- Keeps a pneumatic gripper's piston rod central for the lip seal beside it.
- Seat: an aluminium bore of 12 mm. From its lip, z 0, to the back of the rod seal there are 6.6 mm.
- Rod: ground stainless steel, 9.95 mm, sliding 80 mm at 190 mm/s.
- The rod's outer end is fixed to a jaw with its own guide, which can wander 0.03 mm. Finger loads end in that guide, so the bush bears little more than the weight of rod and piston, about 1 N.
- Up to 60 °C. Copper alloys and PTFE are not allowed, and grease is scarce behind the seal.
- 2,000 a year.

With bronze and PTFE ruled out and hardly any load, acetal is the natural bearing: it slides on ground steel with little grease. The bush is turned complete from rod in one chucking.

- The 10.00 bore gives 0.05 play on the rod, more than the 0.03 the jaw can wander. Bush and jaw guide therefore do not fight each other.
- The outside is 11.9, so 0.1 is free in the seat. At 60 °C acetal grows 11.9 × 110e-6 × 40 = 0.05, and the bush does not jam and close onto the rod.
- At 6.5 long it fills the room but for 0.1, again for growth. Lip and seal keep it in place, so it needs no press fit.
- One outer edge is chamfered to enter the seat.

CAD program (build123d, mm):

```python
"""Rod bush. Guides the rod, shut in between the gland ring's lip and the rod seal."""

from build123d import *

STROKE = 80
EDGE = 0.3  # edge break and lead-in
CAP_FACE_X = 97.4
CAP_T = 4.4
CAP_X = CAP_FACE_X - CAP_T
RECESS_DEPTH = 1
BUFFER_T = 2
PISTON_LAND = 1
PISTON_CROWN = 2.5
PLATE_T = 2.5
SEAL_GROOVE_W = 2.5
MAGNET_W = 3
HUB_L = MAGNET_W + 0.1
PISTON_L = HUB_L + PISTON_LAND + SEAL_GROOVE_W + PISTON_CROWN
PISTON_X = CAP_X + RECESS_DEPTH - BUFFER_T - PISTON_L
PLATE_X = PISTON_X - PLATE_T
ROD_SIZE = 10
RING_X = -12.6
RING_LIP = 1
RING_BORE = 12
ROD_SEAL_GROOVE = 3.4
RING_L = PLATE_X + RECESS_DEPTH - BUFFER_T - STROKE - RING_X  # its face ends the closing stroke
ROD_SEAL_Z = RING_L - RING_LIP - ROD_SEAL_GROOVE
BUSH_D, BUSH_L = RING_BORE - 0.1, ROD_SEAL_Z - RING_LIP - 0.1
ON_BASE = (Align.CENTER, Align.CENTER, Align.MIN)


def circles(part, d):
    """The round edges of that diameter, lowest first."""
    return part.edges().filter_by(GeomType.CIRCLE).filter_by(lambda e: abs(2 * e.radius - d) < 1e-4).sort_by(Axis.Z)


with BuildPart() as bush:
    Cylinder(BUSH_D / 2, BUSH_L, align=ON_BASE)
    Hole(ROD_SIZE / 2)
    chamfer(circles(bush, BUSH_D)[0], EDGE)

result = bush.part
```
